A drive pedestal has a horizontal sole, a vertical upright and a web square to both. We want a plate that closes them into a box, so that tooth forces of 13 kN, and about 35 kN in an emergency stop, do not twist the upright.

The web is 20 mm thick and 384 high. Its free edge is 121 mm from the upright at the foot and 85 at the head. The plate starts on that edge and runs back to the upright at 27° to it.

Keep clear, measured from the web's near face:
- sole screws M16 with 40 mm washers, 34 along and 29 from the upright, and 218 along and 47 from it; both need a spanner
- gearbox screws M20 with 50 mm washers in the upright, 225 along, 160 and 365 up

Right and left pedestals must share the part: 60 a year.

Three plates at right angles still twist; a fourth across them makes a closed, three-sided box. This one is 15 mm S355, laser-cut and flat, so turned over it fits the other hand. For that reason its edges are broken on both faces.

It is about 385 mm high, 284 wide at the foot and 205 at the head, following the web's slope. It laps 18 mm over the web's edge, but at 27° it touches only the near corner. The groove between them opens to 8 mm and is filled with weld in several runs; at so sharp an angle this counts as a part-penetration weld, not as a fillet.

One sole screw stands inside the box and the other close outside. A cut-out 70 mm high, from 68 mm along to the upright's side, gives both of them washer and spanner room. The lower gearbox screw's washer would run into the plate's edge, so a notch of 38 mm radius clears it. The upper one needs none, because the plate is narrower there.

The model, in CadQuery:

```python
"""Pedestal front, lying flat with its outer face up: X runs along the plate from the web's near face, Y up it from the sole.

WEB_A, UPRIGHT_B and the a of CASE_BOLTS are measured from the pinion's axis, not from the web.
"""

import math
import cadquery as cq

DEBURR = 0.3  # the cut edges of large plates are broken by hand before painting, wherever a hand meets them
DECK_TOP, DECK_T = 580, 25
DECK_Z = DECK_TOP - DECK_T
SLEW_H = 63
SEAT_T = 9.5
FLANGE_TOP = DECK_Z - SLEW_H - 2 * SEAT_T
SOLE_T, SOLE_PAD = 30, (50, 50, 5)
SOLE_Z = FLANGE_TOP + SOLE_PAD[2]
SOLE_TOP = SOLE_Z + SOLE_T
CASE_Z = 648
CASE_HALF = 200
CASE_BOLTS = [(a, z) for a in (-255, 95) for z in (20, 225)]  # feet of the size 97 gearbox, 350 x 205
UPRIGHT_T = 40
SHIM_T = 1
UPRIGHT_FACE = -CASE_HALF - SHIM_T
UPRIGHT_B = UPRIGHT_FACE - UPRIGHT_T
WEB_A = -130
WEB_H = 384
WEB_FOOT = 121
WEB_HEAD = 85
FRONT_T, FRONT_ANGLE, FRONT_LAP, FRONT_WINDOW, FRONT_NOTCH = 15, 27, 18, (68, 70), 38


def polar(r, angle):
    return r * math.cos(math.radians(angle)), r * math.sin(math.radians(angle))


UPRIGHT_HOLES = [(a, CASE_Z + z - SOLE_TOP) for a, z in CASE_BOLTS]
FRONT_ALONG = cq.Vector(*polar(1, FRONT_ANGLE))
FRONT_PLANE = cq.Plane(
    origin=(WEB_A, UPRIGHT_B - WEB_FOOT, SOLE_TOP),
    xDir=FRONT_ALONG,
    normal=FRONT_ALONG.cross(cq.Vector(0, WEB_FOOT - WEB_HEAD, WEB_H)),
)

head = FRONT_PLANE.toLocalCoords(cq.Vector(WEB_A, UPRIGHT_B - WEB_HEAD, SOLE_TOP + WEB_H))
low, high = WEB_FOOT / FRONT_ALONG.y, head.x + WEB_HEAD / FRONT_ALONG.y


def edge(y):
    return low + (high - low) * y / head.y, y


result = (
    cq.Workplane("XY")
    .polyline([
        (-FRONT_LAP, 0),
        (FRONT_WINDOW[0], 0),
        FRONT_WINDOW,
        edge(FRONT_WINDOW[1]),
        edge(head.y),
        (head.x - FRONT_LAP, head.y),
    ])
    .close()
    .extrude(FRONT_T)
    .pushPoints([(edge(UPRIGHT_HOLES[2][1])[0] + 5, UPRIGHT_HOLES[2][1])])  # room for the lower gearbox screw
    .circle(FRONT_NOTCH)
    .cutThruAll()
    .faces("|Z")
    .edges()
    .chamfer(DEBURR)
)
```
